An optical encoder reads a turning disk from below, and this piece holds its light above. Heights count from the board's top. The origin is the detector's centre, and x points away from the shaft, all in mm.

The detector is 5 square and 0.9 high. The disk lies from 1.9 to 2.0, and its edge is at x = 2.2. The board is 1.6 thick and has two 1.7 holes at x = 5, y = ±4. The light source is a can of 4.7 diameter, with a 5.5 flange at its rear and a lens tip 5 ahead of that flange. Its leads come down at x = 8.4. Between source and disk lies a separate steel mask, 6 x 7 x 0.3 with corners of 0.8 radius, centred over the detector.

The finished board slides in sideways, with the disk passing through the gap. The cover's inside is at 10.9. Expect 85 °C. 12,000 a year, from a simple two-part mould.

The disk has to enter from the shaft's side, so the piece is a bracket: a foot beyond the disk's edge and an arm that reaches back over it. The foot starts at x = 3.7, 1.5 mm clear of the edge. The arm's underside is at 2.8, 0.8 mm above the disk.

Glass-filled PBT stays stiff at 85 °C. The mould parts at the arm's underside, and nothing needs a slide.

A tube on the arm, 7.6 mm outside, guides the can over its length and aims it straight down at the detector. The can's flange stops on the rim at 8.2, which puts the lens tip at 3.2. The mask lies just below, in a pocket 0.3 mm deep with 0.05 mm of play a side, so its window needs no adjusting. Two pegs of 1.6 mm locate the bracket in the board's holes. They are 2.2 mm long and reach right through, ready for glue.

The part in OpenSCAD (millimetres):

```openscad
// Emitter carrier. A foot on the board, an arm over the disk with a seat for the mask, and a tube that aims the emitter at the detector.

$fn = 96;

DRAFT = 1.5;
MASK_SIZE = [6, 7];
MASK_T = 0.3;
MASK_PLAY = 0.05;
ARM_AT = 2.8;
ARM_T = 1.8;
ARM_W = 11;
ARM_TIP = -4.4;
FOOT_FROM = 3.7;
FOOT_TO = 6.3;
PEG_D = 1.6;
PEG_L = 2.2;
PEG_Y = 4;
TUBE_D = 7.6;
TUBE_TOP = 8.2;
PEG_X = (FOOT_FROM + FOOT_TO) / 2;
LED_D = 4.7;
CORNER_R = 1;
PEG_CHAMFER = 0.3;
EPS = 0.01;

// A block as wide as the arm, with round corners and drafted sides.
module drafted_block(from, to, h) {
    hull()
        for (x = [from + CORNER_R, to - CORNER_R], side = [-1, 1])
            translate([x, side * (ARM_W / 2 - CORNER_R), 0])
                cylinder(h = h, r1 = CORNER_R, r2 = CORNER_R - h * tan(DRAFT));
}

module tube() {
    h = TUBE_TOP - ARM_AT - ARM_T;
    translate([0, 0, ARM_AT + ARM_T - EPS])
        cylinder(h = h + EPS,
                 r1 = TUBE_D / 2 + EPS * tan(DRAFT),
                 r2 = TUBE_D / 2 - h * tan(DRAFT));
}

module peg() {
    rotate_extrude()
        polygon([
            [0, -PEG_L],
            [PEG_D / 2 - PEG_CHAMFER, -PEG_L],
            [PEG_D / 2, -PEG_L + PEG_CHAMFER],
            [PEG_D / 2, EPS],
            [0, EPS]
        ]);
}

module led_bore() {
    rotate_extrude()
        polygon([
            [0, ARM_AT - EPS],
            [LED_D / 2 + 0.02, ARM_AT - EPS],
            [LED_D / 2 + 0.02, ARM_AT],
            [LED_D / 2 + 0.08, TUBE_TOP - 0.3],
            [LED_D / 2 + 0.3, TUBE_TOP],
            [LED_D / 2 + 0.3, TUBE_TOP + EPS],
            [0, TUBE_TOP + EPS]
        ]);
}

module mask_seat() {
    translate([0, 0, ARM_AT - EPS])
        linear_extrude(MASK_T + EPS)
            offset(r = 0.8) offset(delta = -0.8)
                square([for (size = MASK_SIZE) size + 2 * MASK_PLAY], center = true);
}

difference() {
    union() {
        translate([0, 0, ARM_AT]) {
            drafted_block(ARM_TIP, FOOT_TO, ARM_T);
            mirror([0, 0, 1])
                drafted_block(FOOT_FROM, FOOT_TO, ARM_AT);
        }
        tube();
        for (side = [-1, 1])
            translate([PEG_X, side * PEG_Y, 0])
                peg();
    }
    led_bore();
    mask_seat();
}
```
